- Ties together the two long rails of a suction-cup frame for glass, near each end, and carries a vacuum manifold.
- Datum: frame centre. The rails are 60 mm square and centred 150 mm to each side, so their inner faces are 240 mm apart.
- This part lies across them, 445 mm from the centre. A stiff plate holds the rails up to 200 mm; a cup bar joins them at 625 mm.
- The manifold sits on the side away from the centre: 110 x 30 mm, with two M5 screws 94 mm apart.
- Load: with the frame turned on its side, 1.96 kN at the cup bar, square to the rails.
- Rain and washing water.
- Needed: 300 a year.

With the frame on its side, the rails try to lean over like the posts of a portal, and this part keeps them square. Each rail carries 0.98 kN. With the bending reversing midway between the joints, it brings 0.98 × (245 + 180)/2 = 208 N·m into the rung's end.

A 50 × 50 × 3 hollow section in S355 has a modulus of about 7,800 mm³, so the stress is 27 MPa. It is sawn square to 240 mm and welded between the rails. Being 10 mm narrower than they are, it ends 5 mm inside their edges on each side. The rails' corners, rounded at 6 mm, begin just there, so along these two sides the weld fills the groove over the rounding; the other two sides get plain fillets on the flat.

The outer wall has two tapped M5 holes for the manifold, because nuts could not be reached once the ends are closed. They also vent the tube during welding: drilled 4.2 mm for the thread, they open 28 mm² between them, as much as a 6 mm hole. A separate vent of that size in the wall that faces the glass would stay open and let rain and washing water into the unpainted inside, so there is none. Once the frame is painted, the manifold's screws close both holes, set in thread-locking compound, which also seals the threads.

CAD program (CadQuery, mm):

```python
"""Frame rung. The origin is its own middle, 445 mm from the frame's centre; X runs from rail to rail, Y away from the centre, Z toward the glass."""

import cadquery as cq

TUBE = 60
RAIL_X = 150
RUNG = 50
MANIFOLD_SCREWS = (-47, 47)

RUNG_END = RAIL_X - TUBE / 2
RUNG_WALL = 3


def rounded_bar(size, r):
    return cq.Workplane("XY").box(2 * RUNG_END, size, size).edges("|X").fillet(r)


result = (
    rounded_bar(RUNG, 2 * RUNG_WALL)
    .cut(rounded_bar(RUNG - 2 * RUNG_WALL, RUNG_WALL))
    .copyWorkplane(cq.Workplane("XZ", origin=(0, RUNG / 2, 0)))
    .pushPoints([(x, 0) for x in MANIFOLD_SCREWS])
    .circle(5 / 2)
    .cutBlind(RUNG_WALL + 1)  # they also vent the tube during welding
)
```
